Side wall of a cylindrical high vacuum vessel.

- Top: a lid with a round register, 199.96 mm across and 2 mm long, enters the wall. The lid's rim will be turned flush with the wall's outside.
- Bottom: the wall stands in a flange socket 5 mm deep, bored to suit its outside.
- From the lid's shoulder to the socket's floor: 329.65 mm.
- Both joints are permanent and leak-tight.
- A cold shield, 190.4 mm outside, stands on the same axis and must stay 3 mm clear.
- Load: full atmosphere from outside; at most 25 kPa from inside. The pump weighs about 20 kg and should stay light.
- Inside: 1e-9 mbar, with warm purges and bakes up to 70 °C.
- Quantity: 600 a year.

A vacuum wall welded at both ends calls for 304 stainless. Sheet is cut, rolled and seam welded, because standard pipe near this bore has a wall of 8 mm or more and would weigh about 14 kg or more.

The wall is 1.52 mm and the outside 203.2, which gives a bore of 200.16: 0.1 mm a side over the lid's register, and 4.9 mm to the shield. Buckling decides little. The critical pressure is about 2.6 x 193,000 x (1.52/203.2)^2.5 / (329.65/203.2) = 1.5 MPa, fifteen times the atmosphere. Thinner sheet would stand too, but is harder to weld without burning through and dents sooner. At 1.52 the shell weighs only 2.5 kg.

Both ends are plain and square. The register and the socket locate them, so the sheet needs no flange or bead of its own.

The part in FreeCAD (millimetres):

```python
"""Shell."""

import FreeCAD as App
import Part
from FreeCAD import Vector

FLANGE_T = 9
WASHER_T = 2
COVER_T = 6.35
Z_WASHER = 4
Z_COVER = Z_WASHER + WASHER_T
Z_INLET = Z_COVER + COVER_T
CAN_D, CAN_T, CAN_SOCKET = 203.2, 1.52, 5
CAN_BORE = CAN_D - 2 * CAN_T
Z_BASE = 359
BASE_RIM = 13
Z_SHELL = Z_INLET + FLANGE_T - CAN_SOCKET
SHELL_L = Z_BASE - BASE_RIM - Z_SHELL

d = CAN_D
bore = CAN_BORE
length = SHELL_L

p = Part.makeCylinder(d / 2, length)
p = p.cut(Part.makeCylinder(bore / 2, length + 2, Vector(0, 0, -1)))

result = p
Part.show(result)
```
